On top of a scissor lift, the left pair of arm ends carries an equipment tray through this part. Measured rearward from the front pivot axis, a 70 mm long pivot block sits at 0, and a roller of 36 mm diameter and 30 mm width travels from 997 mm, lift folded, to 706 mm, lift raised. The roller bears upward on a 22 mm thick track bar, and must not drop away if the tray tips. Both axles are pins with heads 32 mm wide and 4 mm thick, put in from the outer side after welding. Three cross bars, 50 mm wide, lie on top at 220, 525 and 1,068 mm. The load is up to 2 kN, when the robot on the tray reaches out to this side, and the tray above spans from 95 mm ahead to 1,105 mm behind. Three a year, outdoors.

The roller needs a closed path, so a channel with its open side inward suits: the track is welded under its upper flange, and the lower flange catches the roller. Track and roller take 58 mm, so a 70 x 40 x 5 channel, 60 mm high inside, leaves 2 mm of play. Its 35 mm depth holds the 30 mm roller and the pin's 4 mm head.

Strength is no issue. The rail rests on the block and the roller, and can bend most with the lift raised, when the last bar lies 362 mm behind the roller. With all 2 kN on that bar, and no help from the tray's own stiffness, the bending stress is about 49 MPa, so S235 will do.

I saw it to 1,136 mm: 38 mm ahead of the pivot, just past the block, and 1,098 mm behind, 5 mm past the last bar, which leaves an edge to weld to. Two 34 mm holes in the back, 997 mm apart and 10 mm below its middle, let the pin heads through. Sawing and drilling are all it needs before welding.

The model, in CadQuery:

```python
"""Left top rail, drawn upside down: x runs forward from mid-length, with the front pivot at x = 530, y inward from the back, and z down."""

import math
import cadquery as cq

ARM_SPAN = 1000
STAGE_RISE = 83
PIVOT_Y = -530
STAGE_RUN = math.sqrt(ARM_SPAN**2 - STAGE_RISE**2)
RAIL_H = 70
RAIL_W = 40
RAIL_WALL = 5
TOP_RAIL_Y = (-568, 568)
ROLLER_D = 36
TRACK_H = 22
PIN_HOLE_D = 34

PIN_RISE = RAIL_WALL + TRACK_H + ROLLER_D / 2 - RAIL_H / 2  # from a rail's middle to its pins


def pin_holes(s):
    return [(s * y, PIN_RISE) for y in (PIVOT_Y, PIVOT_Y + STAGE_RUN)]


y0 = -TOP_RAIL_Y[1]
y1 = -TOP_RAIL_Y[0]
s = -1

inside = cq.Workplane("XY", origin=(y0, RAIL_WALL, 0)).box(
    y1 - y0, RAIL_W - RAIL_WALL, RAIL_H - 2 * RAIL_WALL, centered=(False, False, True)
)
holes = (
    cq.Workplane("XZ")
    .pushPoints(pin_holes(s))
    .circle(PIN_HOLE_D / 2)
    .extrude(-RAIL_WALL)
)
channel = (
    cq.Workplane("XY", origin=(y0, 0, 0))
    .box(y1 - y0, RAIL_W, RAIL_H, centered=(False, False, True))
    .cut(inside)
    .cut(holes)
)

result = channel
```
